Two of these, end to end, make the 110 mm long iron core of an eight-pole servo rotor, which means 12,000 a year. Each carries eight flat-backed magnets, 32 mm wide, 55 long and 6.5 thick in the middle, glued with a 0.05 mm bond line and wrapped in a 0.3 mm band. The rotor turns in a 97 mm stator bore with 0.7 mm of clearance. The shaft's seat measures 48.06 mm. Against cogging, the second row of magnets must stand 7.5 degrees round from the first, and both halves should be the same part. Peak torque for the pair is 71.1 N m, top speed 3000 rpm.

Counting in from the 97 mm bore, clearance, band, magnet and glue leave 81.9 mm across eight flats. The field in this iron hardly changes as it turns, so it need not be laminated. Pressing and sintering give flats and ribs in one stroke along the axis; only the bore, the faces and two holes are cut.

Between the flats stand ribs about 1 mm high, with 32.2 mm from rib to rib, so each magnet drops in with 0.2 mm of play and cannot creep sideways. The bore is 48 H7 and is pressed on the 48.06 mm seat.

Two holes for 4 mm pins lie on a 66 mm circle, turned 3.75 degrees off the poles. When one half is flipped to face the other, the error doubles to the 7.5 degrees wanted, and one tool makes both halves. The holes are 8.5 mm deep for half of a 16 mm pin.

The model, in FreeCAD:

```python
"""Rotor core. Half of the core, for one row of magnets. Its pin holes stand half the skew off the poles, so that two halves, face to face, set the skew."""

import math
import FreeCAD as App
import Part
from FreeCAD import Vector

GLUE = 0.05  # bond line
LEAD = 0.5  # lead-in chamfers
ROTOR_SEAT_D = 48
SHEET_T = 0.5
SHEETS = 220
STACK = SHEETS * SHEET_T
CORE_FLATS = 82
CORE_RIB_D = 90
POLES = 8
SKEW = 7.5
CORE_L, CORE_PIN, CORE_PIN_CIRCLE = STACK / 2, (4, 16), 66
MAGNET_W = 32
MAGNET_T = 6.5
MAGNET_PLAY = 0.2


def polar(r, angle):
    return (r * math.cos(math.radians(angle)), r * math.sin(math.radians(angle)))


def circle_of(d, count, start):
    return [polar(d / 2, start + 360 * k / count) for k in range(count)]


CORE_PIN_HOLES, CORE_PIN_DEEP = circle_of(CORE_PIN_CIRCLE, 2, SKEW / 2), CORE_PIN[1] / 2 + 0.5


def core_outline():
    """A flat for each magnet, between two ribs that locate it."""
    outline = Part.Face(Part.Wire(Part.makeCircle(CORE_RIB_D / 2)))
    width = MAGNET_W + MAGNET_PLAY
    seat = Part.makePlane(MAGNET_T, width, Vector(CORE_FLATS / 2 - GLUE, -width / 2, 0))
    seats = [seat.rotated(Vector(0, 0, 0), Vector(0, 0, 1), 360 * k / POLES) for k in range(POLES)]
    return outline.cut(seats).Faces[0]


core = core_outline().extrude(Vector(0, 0, CORE_L))
core = core.cut(Part.makeCylinder(ROTOR_SEAT_D / 2, CORE_L + 2, Vector(0, 0, -1)))
bore_edges = [
    e for e in core.Edges
    if isinstance(e.Curve, Part.Circle) and abs(e.Curve.Radius - ROTOR_SEAT_D / 2) < 1e-4
]
core = core.makeChamfer(LEAD, bore_edges)
core = core.cut([
    Part.makeCylinder(CORE_PIN[0] / 2, CORE_PIN_DEEP + 1, Vector(x, y, CORE_L - CORE_PIN_DEEP))
    for x, y in CORE_PIN_HOLES
])

result = core
Part.show(result)
```
